A lifter that grips stone slabs by vacuum and tilts them hangs on a 1 tonne crane hook by this part, which joins the hook to the tops of two legs and must give it an opening of at least 45 x 55 mm. From the middle of the part's lower edge, the legs (tube, 50 mm wide and 25 mm deep, leaning inward by 8.4 degrees) are centred 89.5 mm to each side and hold its lowest 17 mm, with 3 mm caps on their tops; two 8 mm lugs for the tilt cylinder stand 20.3 mm to each side on the handle's side, up to 22 mm high; and the hook bears 140 mm up and 56 mm toward the slab, to pull nearer to an upright slab's weight. Slab and lifter together pull with 2,933 N, the cylinder pushes up on the lugs with 2,513 N, and 300 are needed a year for wet, dusty yards.

The hook has to pull 56 mm out of the legs' plane, so I crank one plate instead of building a bracket. It is 8 mm S355, laser-cut and bent twice by 60 degrees. The lower bend carries the whole offset, and just under it only the legs hold the plate, over 2 x 50 mm of its width: 2,933 N x 56 mm over 100 x 8²/6 mm3 is 154 MPa, under half of yield. The inside radius of 18 mm stretches the outer face by 4/22, or 18%.

The foot stays flat for 22 mm, which gives the lugs their full height. It is 229 mm wide at the bottom and tapers with the legs, so it reaches their outer faces.

The pear-shaped hole is 54 x 63 mm, 9 and 8 mm more than the hook needs, with 14 mm of plate above it. Its tip lies 77 mm up, but the upper bend ends only at about 80 mm. Cut beforehand, the tip would be pulled out of shape in bending, so the hole is milled afterwards from a pilot hole.

The model, in build123d:

```python
"""Eye plate. Origin: middle of the lower edge."""

from math import acos, cos, radians, sin
from build123d import *

BAR_Z = 160
EYE_T, EYE_BEND, EYE_OFFSET = 8, 60, 56
EYE_BEND_R = 18  # the least for cold-bent S355 of this thickness
EYE_FOOT_Z, EYE_BEND_Z, EYE_TOP_Z = 811, 833, 965
EYE_HALF_WIDTHS = (114.5, 111.5, 105.5, 92, 82.5)  # at the foot and at both ends of each bend
EYE_SHOULDER, EYE_SHOULDER_R = (52, 945), 25
HOOK_R, HOOK_Z, HOOK_TIP_R, HOOK_TIP_Z = 27, 924, 15, 903
X = Vector(1, 0, 0)
Y = Vector(0, 1, 0)


def on(at, way, x=None):
    """A place whose z axis points along way."""
    return Plane(Vector(at), x_dir=x, z_dir=way).location


def nearest(vertices, *points):
    return [vertices.sort_by_distance(Vector(*p))[0] for p in points]


def hook_hole():
    """Pear hole for a 1 t crane hook. Origin: the centre of its large arc."""
    flank = acos((HOOK_R - HOOK_TIP_R) / (HOOK_Z - HOOK_TIP_Z))
    rounds = ((HOOK_TIP_R, HOOK_TIP_Z - HOOK_Z), (HOOK_R, 0))
    touch = [(r * sin(flank), z - r * cos(flank)) for r, z in rounds]
    with BuildSketch() as pear:
        Polygon(*touch, *[(-x, z) for x, z in touch[::-1]], align=None)
        for r, z in rounds:
            with Locations((0, z)):
                Circle(r)
    return pear.sketch


def cranked_plate():
    """The eye plate without its hole."""
    mid_r, bend = EYE_BEND_R + EYE_T / 2, radians(EYE_BEND)
    slant = (EYE_OFFSET - 2 * mid_r * (1 - cos(bend))) / sin(bend)
    foot, low, slant_low, slant_high, high = EYE_HALF_WIDTHS
    start = Vector(0, 0, EYE_BEND_Z - EYE_FOOT_Z)
    end = start + Vector(0, EYE_OFFSET, 2 * mid_r * sin(bend) + slant * cos(bend))

    def across(origin, way, angle):
        return Plane(origin + Vector(0, 1 - cos(angle), sin(angle)) * (way * mid_r), x_dir=X, z_dir=(0, sin(angle), cos(angle)))

    with BuildPart() as plate:
        with BuildSketch(Plane.XZ):
            Polygon((-foot, 0), (foot, 0), (low, start.Z), (-low, start.Z), align=None)
        extrude(amount=EYE_T / 2, both=True)
        for origin, way, first, last in ((start, 1, low, slant_low), (end, -1, high, slant_high)):
            for share in (0, 0.25, 0.5, 0.75, 1):
                with BuildSketch(across(origin, way, bend * share)):
                    Rectangle(2 * (first + (last - first) * share), EYE_T)
            loft()
        ramp = across(start, 1, bend)
        with BuildSketch(Plane(ramp.origin, x_dir=X, z_dir=-ramp.y_dir)):
            Polygon((-slant_low, 0), (slant_low, 0), (slant_high, slant), (-slant_high, slant), align=None)
        extrude(amount=EYE_T / 2, both=True)
        right, left = ((s * EYE_SHOULDER[0], EYE_SHOULDER[1] - EYE_FOOT_Z) for s in (1, -1))
        with BuildSketch(Plane.XZ.offset(-EYE_OFFSET)) as head:
            with BuildLine():
                Polyline(left, (-high, end.Z), (high, end.Z), right)
                ThreePointArc(right, (0, EYE_TOP_Z - EYE_FOOT_Z), left)
            make_face()
            fillet(nearest(head.vertices(), left, right), EYE_SHOULDER_R)
        extrude(amount=EYE_T / 2, both=True)
    return plate.part


def across(x, y=0, z=BAR_Z, way=1):
    """A place whose z axis lies along x; this plate doesn't use it."""
    return on((x, y, z), X * way, Y)


with BuildPart() as plate:
    add(cranked_plate())
    with BuildSketch(Plane.XZ.offset(-EYE_OFFSET)), Locations((0, HOOK_Z - EYE_FOOT_Z)):
        add(hook_hole())
    extrude(amount=EYE_T, both=True, mode=Mode.SUBTRACT)

result = plate.part
```
